- The fixed half of a telescoping column on a wheeled stand.
- Datum: its lower end, on a steel pad. It passes through an opening of 46 x 81 mm in the base plate.
- A foot plate of 40.6 x 75.6 x 10 mm is welded inside the lower end, flush with it. Four M8 screws through the pad hold it down.
- A 35 x 65 mm tube slides inside. Its lower guide, 30 mm tall, travels with its middle from 44 to 404 mm above the datum.
- A plastic collar, its sleeve 30 mm deep, sits in the upper end and guides the sliding tube. Two M5 set screws hold it, one in each narrow side, 16 mm below the rim.
- Moments from the load on top and a hand's pull on it: 283 N m across the narrow direction, 230 N m across the wide one.
- A handset clings to it by a magnet.
- 1,000 a year, for dry rooms.

Steel holds the magnet. I choose precision box tube in S355, 45 x 80 x 2 mm, which drops through the base opening with 0.5 mm a side. Inside it measures 41 x 76, so 3 mm is left for the guides on the wide sides and 5.5 on the narrow ones. The weld seam is scarfed inside, since the lower guide slides there.

Length decides the guide forces. At 595 mm the collar's middle is 176 mm above the lower guide's at full height, and each guide presses with 283 / 0.176 = 1.6 kN. Bending in the tube is about 38 N/mm² from the larger moment and 23 from the smaller.

The tube is sawn square. One hole through both narrow sides, 16 mm below the rim, is tapped M5 for the collar's screws.

The part in OpenSCAD (millimetres):

```openscad
// Outer tube.

$fn = 96;

OUTER_W = 45;
OUTER_L = 595;
OUTER_D = 80;
OUTER_WALL = 2;
OUTER_R = 4;
PIN_DOWN = 16;
PIN_D = 5;
w = OUTER_W;
d = OUTER_D;
wall = OUTER_WALL;
r = OUTER_R;
length = OUTER_L;
pin_z = OUTER_L - PIN_DOWN;
eps = 0.01;

module rounded_rect(x, y, radius) {
    offset(r = radius)
        square([x - 2 * radius, y - 2 * radius], center = true);
}

module outer() {
    linear_extrude(height = length)
        rounded_rect(w, d, r);
}

module inner() {
    translate([0, 0, -eps])
        linear_extrude(height = length + 2 * eps)
            rounded_rect(w - 2 * wall, d - 2 * wall, r - wall);
}

// for the two M5 set screws that hold the collar, drawn at the thread's outer diameter
module pin() {
    translate([0, 0, pin_z])
        rotate([90, 0, 0])
            cylinder(h = 2 * d, d = PIN_D, center = true);
}

difference() {
    outer();
    inner();
    pin();
}
```
